A wire door in a hamster cage's roof needs two stiffeners across its bars. Positions are from the door's centre.

- Each runs from front to back, 47 mm to one side, on top of the frame's 2.5 mm front and rear wires, which lie 90 mm forward and 90 mm back. It is welded to both.
- Eighteen 1.6 mm bars pass under it, at a pitch of 9.47 mm, and are welded to it; the last is 80.5 mm back.
- The front wire is the door's hinge. The open door lies upside down on these two stiffeners.
- A 10 N push from inside may act at mid-length.
- Owners put a finger under the rear edge, so no wire end may point that way.
- 100,000 a year.

If one wire took the whole push over its 180 mm span, the moment would be 10 × 180 / 4 = 450 N·mm. Drawn mild steel wire of 2.5 mm then sees 293 MPa, against a yield of about 500 MPa, and in the door the other wires share the load.

The rear end is turned back through 180° on a 4 mm radius, so the finger meets a smooth bend instead of a cut end. The return leg is 8 mm long and stops 0.7 mm short of the last bar. It also gives a second crossing with the rear wire to weld.

At the front, the wire ends only 0.8 mm past the hinge wire's centre, so little sticks out as the door swings. Both ends are blunted by 0.3 mm. The piece is straightened, bent and cut from coil, and plated with the finished door.

CAD program (CadQuery, mm):

```python
"""Cross wire, along X from the hinge to the rear.

The origin is on the wire's own centre line, 47 mm to the side of the door's centre; +Y points toward the door's middle.
"""

import cadquery as cq

DOOR_W = 180
CROSS_D = 2.5
HOOK_R, HOOK_L = 4, 8  # the hook ends short of the last bar
CROSS_TAIL, WIRE_CHAMFER = 0.8, 0.3  # past the hinge wire; all free ends are blunted
CROSS_START = (-DOOR_W / 2 - CROSS_TAIL, 0, 0)

path = (
    cq.Workplane("XY")
    .moveTo(CROSS_START[0], 0)
    .lineTo(DOOR_W / 2, 0)
    .threePointArc((DOOR_W / 2 + HOOK_R, HOOK_R), (DOOR_W / 2, 2 * HOOK_R))
    .lineTo(DOOR_W / 2 - HOOK_L, 2 * HOOK_R)
)

wire = (
    cq.Workplane("YZ", origin=CROSS_START)
    .circle(CROSS_D / 2)
    .sweep(path)
    .faces("%PLANE")
    .edges()
    .chamfer(WIRE_CHAMFER)
)

result = wire
```
